- Inside a robot joint, a thin aluminium tube turns with the output and carries an encoder ring near its free end. This part keeps that end from wandering.
- The tube is 21.4 mm across here, and turns up to 175° each way at 25 rpm.
- Three M3 pillars stand round it, 40 mm from its axis and 120° apart. Cover posts press down on the same three places, and M3 screws pass through.
- A 6 mm lead rises midway between two pillars, 37 mm from the axis, and bends over into the tube.
- Forces are a few newtons from the lead. No grease, because a circuit board lies beneath.
- 120 a year.

With so little force and no grease allowed, the bearing can simply be a hole in a slippery plastic. Acetal runs dry on aluminium at 25 rpm, and it doesn't conduct if it touches the electronics.

The hole is 21.8 mm, so the tube has about 0.4 mm of play. It is steadied, but not forced off the line that its other end sets.

A full disc would block the lead. The plate is therefore a 30 mm hub with three legs, each 8 mm wide, that run out to the pillars. The wide gaps between them let the lead come up and over. A 3.4 mm hole in each leg takes the screw, and the cover posts clamp the leg.

It is 2 mm thick and flat, so a laser cuts it from sheet in one pass with nothing to finish.

CAD program (build123d, mm):

```python
"""Large steady plate."""

import math
from types import SimpleNamespace
from build123d import *

LARGE = SimpleNamespace(
    name="Large", d=124, seam=63, top=85, rim_z=50, slant=11, branch=77, branch_d=116, blend=3, band=11, band_d=122,
    spigot=100, spigot_long=13, rim=8, screw_at=6.5, radial=(4, 14), count=6, wall=5.5, mouth=112, seal=6,
    size=25, hollow=29, rated=87, peak=200, speed=150, out_z=-55, out_d=76, out_bore=29, out_pcd=57, out_screw=(4, 14), plate=8,
    out_washer=(8, 0.8), out_tighten=5.1, out_dowel=(5, 14),
    seat_z=-36, flange_d=110, flange=8, pcd=102, bolts=12, screw=(4, 25), body_d=86, body_z=-20, in_z=-16, in_d=48, in_pcd=41, in_screw=(3, 25),
    can_d=93, can_flange=5, ring=12, can_top=18, stator_d=85, stack_z=-12, stack=13, coil=5.5, ledge=2, gap_d=63, rotor_bore=51, torque=1.4,
    bearing=(30, 42, 7), bearing_z=9, brake=(68, 92, 3, 16), brake_torque=2, post_r=40, posts=(20, 15), tube=(22, 16), shaft_bore=23.5,
    board_d=96, board_flat=44, encoder_d=56, poles=64, lead=6, motor_lead=4.4, sleeve=("Large lead sleeve", 6, 9), cap_wall=3, cap_screw=20,
    grams=dict(housing=700, inner=9, outer=17, output=400, input=225, stack=164, coils=168, rotor=120, brake=330, disc=55, ring=35, seal=14, screw=2.7, dowel=2.1))
POST_ANGLES = (60, 180, 300)  # standoffs and cap screws
STEADY_T = 2
CLEAR = {2: 2.4, 2.5: 2.9, 3: 3.4, 4: 4.5, 5: 5.5, 6: 6.6, 8: 9, 10: 11, 16: 17}


def sin(a):
    return math.sin(math.radians(a))


def cos(a):
    return math.cos(math.radians(a))


def chamfered(outline):
    """Corners (r, z) of a turned outline; a third number breaks that corner."""
    out = []
    for before, (r, z, *c), after in zip([outline[-1], *outline], outline, [*outline[1:], outline[0]]):
        for other in (before, after) if c else ():
            way = (Vector(*other[:2]) - Vector(r, z)).normalized() * c[0]
            out.append((r + way.X, z + way.Y))
        out += [] if c else [(r, z)]
    return out


def half_section(outline):
    """The face to revolve about z."""
    return Face(Wire.make_polygon([(r, 0, z) for r, z in chamfered(outline)]))


def drills(holes):
    """What the holes take away."""
    cutters = []
    for h in holes:
        r, depth = h.get("ream", h["d"]) / 2, h["depth"]
        edge = [(r, -0.5), (r, depth)]
        if "tap" in h:
            edge = [(h["tap"] / 2, -0.5), (h["tap"] / 2, h["thread"])] + ([] if h["through"] else [(r, h["thread"]), (r, depth)])
        if "sink" in h:
            edge = [(h["sink"] / 2 + 0.5, -0.5), (r, h["sink"] / 2 - r), (r, depth)]
        cutters.append(Plane(h["at"], z_dir=h["along"]) * Solid.revolve(half_section([(0, -0.5), *edge, (0, depth)]), 360, Axis.Z))
    return cutters


def sheet(t, face, flanges=(), holes=()):
    """A cut sheet whose base lies on z = 0, with the holes that are drilled after bending."""
    return SimpleNamespace(t=t, face=face, flanges=list(flanges), holes=list(holes))


def post_points(j):
    return [(j.post_r * cos(a), j.post_r * sin(a)) for a in POST_ANGLES]


def steady_sheet(j):
    """Three-legged plate that steadies the cable tube's end."""
    with BuildSketch() as face:
        Circle(j.tube[0] / 2 + 4)
        with Locations(*[Rot(0, 0, a) * Pos(j.post_r / 2, 0) for a in POST_ANGLES]):
            SlotCenterToCenter(j.post_r, 8)
        Circle(j.tube[0] / 2 - 0.1, mode=Mode.SUBTRACT)
        with Locations(*post_points(j)):
            Circle(CLEAR[3] / 2, mode=Mode.SUBTRACT)
    return sheet(STEADY_T, face.sketch)


j = LARGE
blank = steady_sheet(j)

t = blank.t

def leaves(leaf, place):
    out = [place * Solid.extrude(leaf.face.face(), (0, 0, t))] if leaf.face else []
    for f in leaf.flanges:
        edge = place * Location(Plane(f.start, x_dir=f.end - f.start, z_dir=(0, 0, 1)))
        long, centre = (f.end - f.start).length, t + f.radius if f.angle > 0 else -f.radius
        root = Face(Wire.make_polygon([(0, 0, 0), (long, 0, 0), (long, 0, t), (0, 0, t)]))
        out.append(edge * Solid.revolve(root, abs(f.angle), Axis((0, 0, centre), (-math.copysign(1, f.angle), 0, 0))))
        out += leaves(f, edge * Pos(0, 0, centre) * Rot(-f.angle, 0, 0) * Pos(0, 0, -centre))
    return out

with BuildPart() as piece:
    add(leaves(blank, Location()))
    if blank.holes:
        add(drills(blank.holes), mode=Mode.SUBTRACT)

result = piece.part
```
